Seven of these in each camping cook set, 700,000 a year, fasten steel handle brackets to thin aluminium vessels. Each goes through a 4 mm hole in a 0.8 mm wall of 59.2 mm inside radius and a 0.6 mm bracket that lies on its outside; from the hole's centre, a raised part of the bracket begins 5.4 mm away, and inside the vessel no more than 4 mm may stand out from the wall, so that a gas canister can pass. The joint lies below the water line and must not leak, on the flame or off it, and in the worst case a single one takes a pull of 112 N along its axis.

Strength is not the difficulty here: 112 N on a 4 mm shank is 112 / 12.6 = 9 MPa. Sealing is, and so is setting the rivet without crushing a 0.8 mm wall. Both call for a soft metal, so it is aluminium 5052 wire, cold headed in one blow.

The ready-made head goes outside, on the steel. It is 8 mm across and 1.6 mm high, which leaves 1.4 mm to the raised part of the bracket. The tail is upset inside the vessel to 6 mm across and 2 mm high, half of the height allowed.

The shape is that of the set rivet. The shank has swelled to fill both holes, and head and tail are bedded on the curved sheets, at radii of 60.6 and 59.2 mm. This close fit has to keep the water in, as there is no gasket. The edges are rounded, by 0.7 mm on the head and 0.9 mm on the tail, so that a cloth or a canister does not catch.

The part in CadQuery (millimetres):

```python
"""Rivet. As set: the shank fills its holes, and head and tail are bedded on the curved sheets."""

import cadquery as cq

BODY_R = 60  # a 110 mm canister passes the rivet tails
WALL = 0.8
STRIP = 0.6
RIVET_D = 4
HEAD_D, HEAD_H, HEAD_EDGE_R = 8, 1.6, 0.7
TAIL_D, TAIL_H, TAIL_EDGE_R = 6, 2, 0.9  # upset inside the vessel
BORE_R = BODY_R - WALL
PLATE_R = BODY_R + STRIP

head = (
    cq.Workplane("XY", origin=(0, 0, WALL))
    .circle(HEAD_D / 2)
    .extrude(STRIP + HEAD_H)
    .faces(">Z")
    .edges()
    .fillet(HEAD_EDGE_R)
)
tail = (
    cq.Workplane("XY", origin=(0, 0, WALL))
    .circle(TAIL_D / 2)
    .extrude(-WALL - TAIL_H)
    .faces("<Z")
    .edges()
    .fillet(TAIL_EDGE_R)
)
sheets = (
    cq.Workplane("XZ", origin=(0, 0, -BORE_R))
    .circle(PLATE_R)
    .circle(BORE_R)
    .extrude(HEAD_D, both=True)
)
shank = cq.Workplane("XY", origin=(0, 0, WALL)).cylinder(2 * (WALL + STRIP), RIVET_D / 2)

result = head.union(tail).cut(sheets).union(shank)
```
